Two small doors close the sound opening of a gramophone cabinet; this is the right one. Measure from its hinge axis, at floor level. The axis is 140 mm right of the cabinet's middle, where the left door ends 0.5 mm short of the line. The side wall's front edge is 7.5 mm behind the axis, and the door should fold back past it. Below, a 4 mm pin enters a brass socket, 6 mm across and 14 long, whose flange carries the door 3 mm up. Above, the same socket is inverted; the pin's plate is 153 mm up and the socket's flange is 1 mm thick. A spring 3.8 mm across and 16 long sits under the upper pin's end, 139 mm up, and presses down with 12 N. A knob is fixed by an M3 countersunk screw from behind. Humidity runs from 30 to 70 %. 200 a year, in visible wood.

Quarter-sawn oak, 12 mm thick, with the grain level. The width, 145.5 mm, lies along the grain and hardly changes, so 1 mm to the left door is enough. The height is across the grain: 147 mm at 0.18 % a point over 7 points of moisture is 1.9 mm, and there are 2 mm above the door.

The hinge edge is a half round of 6 mm radius about the pivot. A square heel would reach 8.5 mm and strike the wall, 7.5 mm away.

Each end has a 6 mm hole, 15 mm deep, for its socket. In the upper one a 4 mm hole goes on to 27 mm below the door's top, where the spring stands. The knob's hole is 116.5 mm from the axis at mid height, countersunk behind. A bead 4 mm wide runs down the meeting edge. The outline is routed and the pivot holes are drilled in a jig.

The part in OpenSCAD (millimetres):

```openscad
// Right door, shut. The origin is on the hinge axis at the door's lower end, 3 mm above the floor; x runs to the right and y to the back.

$fn = 96;

INSIDE_H = 155;
FOOT_H = 4;
PLINTH_H = 22;
Z_FLOOR = FOOT_H + PLINTH_H;
Z_UNDER = Z_FLOOR + INSIDE_H;
DOOR_W = 145.5;
DOOR_H = 147;
DOOR_T = 12;
PIVOT_IN = DOOR_T / 2;
PIVOT_T = 2;
SOCKET_FLANGE_T = 1;
PIVOT_D = 4;
PIVOT_L = 14;
SOCKET_D = 6;
DOOR_FITTED = 16;
KNOB_IN = 23;
BEAD_W = 4;
QUIRK = 1;
Z_DOOR = Z_FLOOR + PIVOT_T + SOCKET_FLANGE_T;
KNOB_X = DOOR_W - PIVOT_IN - KNOB_IN;
DOOR_SEAT = Z_UNDER - PIVOT_T - PIVOT_L - DOOR_FITTED - Z_DOOR;
eps = 0.01;

// A drill with a pointed tip, going up from the origin.
module drill(d, depth) {
    r = d / 2;
    rotate_extrude()
        polygon([[0, -eps], [r, -eps], [r, depth], [0, depth + 0.6 * r]]);
}

// A through hole with a 90 degree countersink, going up from the origin.
module csk_hole(d, csk_d, depth) {
    r = csk_d / 2 + eps;
    translate([0, 0, -eps]) {
        cylinder(d = d, h = depth + 2 * eps);
        cylinder(r1 = r, r2 = 0, h = r);
    }
}

edge = PIVOT_IN - DOOR_W;
front = -DOOR_T / 2;
bead = [
    [edge, front + QUIRK],
    [edge + QUIRK, front],
    [edge + BEAD_W - QUIRK, front],
    [edge + BEAD_W, front + QUIRK],
    [edge + BEAD_W + QUIRK, front]
];

module door() {
    linear_extrude(DOOR_H) {
        circle(d = DOOR_T);
        polygon(concat([[0, front], [0, -front], [edge, -front]], bead));
    }
}

difference() {
    door();

    drill(SOCKET_D, PIVOT_L + 1);
    translate([0, 0, DOOR_H])
        mirror([0, 0, 1]) {
            drill(SOCKET_D, PIVOT_L + 1);
            drill(PIVOT_D, DOOR_H - DOOR_SEAT - 0.05);
        }

    translate([-KNOB_X, DOOR_T / 2, DOOR_H / 2])
        rotate([90, 0, 0])
            csk_hole(3.4, 6.7, DOOR_T);
}
```
